Wide fenders stand out from a truck's side plates, and four of these brackets hold them up, 160 a year. The fender's underside is level with the top of the side plate and reaches 620 mm out; the side plate is 470 mm high there, and the front tyre ends 20 mm ahead of the front brackets. A person of 1.5 kN may stand on the outer edge, and beside each front bracket a pillar of the driver's guard stands on the fender, 135 mm out from the side plate and centred 35 mm ahead of the bracket's middle.

A bracket that is deep at the side plate and shallow outside follows the bending. It is 200 mm high at its root and 30 mm at its tip, 590 mm out. With a person on the fender's edge the root sees 1.5 kN x 0.62 m = 0.93 kN m on 66,700 mm³, only 14 MPa. The stress is highest about 40 mm in from the tip, where the bracket is 42 mm high: 1.5 kN x 0.07 m = 0.105 kN m on 2,960 mm³, or 35 MPa. That is still low, so S235 of 10 mm will do.

The depth is there for the guard. Beside the pillar the bracket still has 168 mm, to take a blow on the roof from the fender into the side plate; the guard's drop test has to confirm it.

The tip stops 30 mm short of the fender's edge. Being flat, the bracket fits behind the tyre. It is laser cut, and one profile turned round serves left and right. Its top and inner edges are straight for the seams.

The model, in build123d:

```python
"""Outrigger."""

from build123d import *

HALF_W = 360
PLATE_T = 20
FENDER_X = (394, 1000)
OUTRIGGER_T = 10
SIDE_X = HALF_W + PLATE_T


def outline(*corners):
    with BuildSketch(mode=Mode.PRIVATE) as sketch:
        Polygon(*(c[:2] for c in corners), align=None)
        for x, y, *radius in corners:
            if radius:
                fillet(sketch.vertices().sort_by_distance((x, y, 0))[0], radius[0])
    return sketch.sketch


edge = FENDER_X[1] - 30

reach = edge - SIDE_X
with BuildPart() as p:
    extrude(outline((0, 0), (0, -200), (30, -200, 10), (reach, -30, 10), (reach, 0)), amount=OUTRIGGER_T)

result = p.part
```
